Background: a thin brass tube turns half a turn each way and carries the heating current for welding wires. A sprung contact band in a fixed collar passes the current to it, but the tube is too small and too rough for the band.

Requirements, measured from the tube's rear end forwards:
- Tube: drawn brass, 28.575 outside, wall 1.6.
- Band: made for a 32 mm pin, lies from 1.5 to 13.5. The collar is slid on from the rear, with the band already in it.
- An insulating coupling stands at 20, and a cover plate 1 behind the tube's end.
- Current 200 A, with low and lasting contact resistance.
- The joint to the tube must carry the current too.
- 12 a year.

The band fixes the outside at 32 and the tube fixes the inside, which leaves a ring with a 1.67 wall. What I choose is how it joins, what it runs on and how long it is.

It is turned from free-cutting brass, the same family as the tube, so both expand alike. The bore is 28.655, a gap of 0.04 all round for soft solder. The soldered face of about 1,600 mm² carries 200 A easily, where a press fit on a thin tube might loosen.

Silver plating on the outside keeps the contact resistance low while the louvres rub on it.

At 18 long, flush with the tube's end, it reaches 4.5 past the band in front and stays 2 clear of the coupling. The rear outer edge has a 1 mm chamfer, which spreads the band as the collar slides on; the other edges are only broken.

CAD program (FreeCAD, mm):

```python
"""Slip sleeve. z = 0 is its front end; z = 18 is the tube's rear end, from which the brief measures forwards."""

import math
import FreeCAD as App
import Part
from FreeCAD import Vector

LANCE_D = 28.575
SLIP_D = 32
SLIP_L = 18


def half_section(points):
    """A turned piece's half section through (radius, z); a third number chamfers its corner."""
    eased = []
    for before, p, after in zip(points[-1:] + points[:-1], points, points[1:] + points[:1]):
        for q in (before, after) if len(p) > 2 else ():
            share = p[2] / math.dist(p[:2], q[:2])
            eased.append(Vector(p[0] + (q[0] - p[0]) * share, 0, p[1] + (q[1] - p[1]) * share))
        if len(p) == 2:
            eased.append(Vector(p[0], 0, p[1]))
    return Part.Face(Part.makePolygon(eased + eased[:1]))


bore = LANCE_D / 2 + 0.04
profile = half_section([(bore, 0, 0.3), (SLIP_D / 2, 0, 0.3), (SLIP_D / 2, SLIP_L, 1), (bore, SLIP_L, 0.3)])

result = profile.revolve(Vector(0, 0, 0), Vector(0, 0, 1), 360)
Part.show(result)
```
